A 100 W motor drives a robot's lift screw through a toothed belt, and its mount must let us tighten that belt. Datum: the motor's axis at its nominal place; the screw is 54 mm away in +x.

The motor points down. Its flange is 40 mm square, with a pilot 30 across and 2.5 high, and four M4 screws on a 46 mm circle, put in from the motor's side.

The mount hangs under a shelf with M4 threads at (±14, ±30). The shelf is cut away within y ±23, so the motor stands up through it. The pulley begins 6.2 mm below the shelf's underside. Keep within x ±30 and y ±45.

The belt needs 2 mm of movement each way. Peak torque is 0.96 N m on a pulley of 9.5 mm radius. Enclosed and dry. We build 300 a year.

The motor's screws come from above, so the plate itself is tapped and nobody has to hold nuts beside the belt. In 4 mm S235 an M4 thread has a full diameter of length, which aluminium of that thickness would hold less well. The plate leaves 2.2 mm to the pulley and is thicker than the motor's 2.5 mm pilot.

It is laser-cut, tapped in a jig and zinc-plated. The outline is 48 × 76 mm with 5 mm corners, so with 2 mm of shift it stays inside the room given.

Four slots, 4.5 mm wide, run along the line between the pulleys and let the plate move 2 mm each way. At peak torque the belt's tight side pulls 0.96 / 0.0095 = 100 N more than its slack side. The plate feels both sides together: 200 N if the belt is tightened to 100 N a side, which the friction under four M4 screws holds easily, with 4 × 2000 × 0.15 = 1200 N at a modest 2000 N a screw. The pilot hole is 30.3 mm, a loose fit, since the belt sets the motor's place.

CAD program (OpenSCAD, mm):

```openscad
// Motor plate.

$fn = 96;
eps = 0.01;

CLEAR_4 = 4.5;
GAP = 0.3;
SERVO_100_PILOT = 30;
SERVO_100_CIRCLE = 46;
SERVO_100_SCREW = 4;
MOTOR_PLATE = [48, 76, 4];
MOTOR_PLATE_SCREWS = [28, 60];
BELT_ADJUST = 2;
MOTOR_PLATE_RADIUS = 5;
SQUARE = [45, 135, 225, 315];

module drilled(d, depth) {
    translate([0, 0, -eps])
        cylinder(d = d, h = depth + 2 * eps);
}

module slot(run, width, depth) {
    hull()
        for (x = [-run / 2, run / 2])
            translate([x, 0, 0])
                drilled(width, depth);
}

module circle_of(d, angles) {
    for (a = angles)
        translate([d / 2 * cos(a), d / 2 * sin(a), 0])
            children();
}

module corners_of(size) {
    for (i = [-1, 1], j = [-1, 1])
        translate([i * size[0] / 2, j * size[1] / 2, 0])
            children();
}

difference() {
    linear_extrude(MOTOR_PLATE[2])
        offset(r = MOTOR_PLATE_RADIUS)
            offset(delta = -MOTOR_PLATE_RADIUS)
                square([MOTOR_PLATE[0], MOTOR_PLATE[1]], center = true);

    // slots to tighten the belt
    corners_of(MOTOR_PLATE_SCREWS)
        slot(2 * BELT_ADJUST, CLEAR_4, MOTOR_PLATE[2]);

    // pilot
    drilled(SERVO_100_PILOT + GAP, MOTOR_PLATE[2]);

    // motor
    circle_of(SERVO_100_CIRCLE, SQUARE)
        drilled(SERVO_100_SCREW, MOTOR_PLATE[2]);
}
```
